- Two landing skids of a drone meet at the tail. This piece joins them and is the rear point that touches the ground.
- Each skid is a tube, 10 mm outside. Their axes lie in one plane, nearly level, and cross at 58.6 degrees; take the crossing as datum.
- The ground lies 8 mm below the crossing. The tubes themselves must not scrape.
- Hard landing: 52 N from below, shared by the two skids, often with some sliding on board, gravel or concrete.
- The gear is put together with slow glue and set level on a flat plate, so the joints need a little play.
- Thirty are needed each year, without special tooling.

Two blind bores at 58.6 degrees in one small body suit powder printing. PA12 also stands some scraping, and the part is cheap to replace.

The body is a V, 16 mm thick, with arms 16 wide and 38 long. Its underside is therefore 8 below the axes, and 3 below the tubes, so the nylon wears and the skids don't.

The bores are 10.4 mm, which leaves 0.4 of play for glue and for levelling. They start 12 mm from the crossing. Under about 9.3 they would run into each other; at 12 there is 2.7 of nylon between them. That leaves 26 mm of depth for each tube, or about 800 mm² of glue. The outer wall is 2.8.

The long edges are rounded by 6 mm, so the joiner slides over small stones, and a flat 4 wide remains underneath. It is printed with both sleeves in the plane of the layers.

CAD program (CadQuery, mm):

```python
"""Skid joiner."""

import math
import cadquery as cq

SINTER_PLAY = 0.4
LEAD_IN = 0.5
HEEL = cq.Vector(180, 0, -245)
KNEE = cq.Vector(-162, -192, -242)
SKID_D = 10
JOINER_D, JOINER_L, JOINER_FLOOR = 16, 38, 12


def polar(radius, angle):
    return radius * math.cos(math.radians(angle)), radius * math.sin(math.radians(angle))


def right_side(point):
    return cq.Vector(point.x, -point.y, point.z)


def seat(diameter, floor, mouth):
    """The half section of a blind bore along z with a lead-in at its mouth."""
    r = diameter / 2
    return [(0, floor), (r, floor), (r, mouth - LEAD_IN), (r + LEAD_IN, mouth), (0, mouth)]


def bore_at(angle, diameter, floor, mouth):
    """A bore that leaves the origin in the XY plane at that angle from x."""
    return (
        cq.Workplane("XZ")
        .polyline(seat(diameter, floor, mouth))
        .close()
        .revolve(360, (0, 0, 0), (0, 1, 0))
        .rotate((0, 0, 0), (0, 1, 0), 90)
        .rotate((0, 0, 0), (0, 0, 1), angle)
    )


HEEL_ANGLE = math.degrees((KNEE - HEEL).getAngle(right_side(KNEE) - HEEL))

r = JOINER_D / 2
crotch = r / math.tan(math.radians(HEEL_ANGLE / 2))
end_x, end_y = polar(JOINER_L, HEEL_ANGLE)
side_x, side_y = polar(r, HEEL_ANGLE + 90)

joiner = (
    cq.Workplane("XY")
    .moveTo(0, -r)
    .lineTo(JOINER_L, -r)
    .lineTo(JOINER_L, r)
    .lineTo(crotch, r)
    .lineTo(end_x - side_x, end_y - side_y)
    .lineTo(end_x + side_x, end_y + side_y)
    .lineTo(side_x, side_y)
    .threePointArc(polar(r, HEEL_ANGLE / 2 + 180), (0, -r))
    .close()
    .extrude(JOINER_D / 2, both=True)
)
# round the long edges, but not the rims of the mouths
joiner = (
    joiner.faces("|Z")
    .edges()
    .filter(lambda edge: math.hypot(edge.Center().x, edge.Center().y) < JOINER_L - 1)
    .fillet(JOINER_D / 2 - 2)
)
for angle in (0, HEEL_ANGLE):
    joiner = joiner.cut(bore_at(angle, SKID_D + SINTER_PLAY, JOINER_FLOOR, JOINER_L))

result = joiner
```
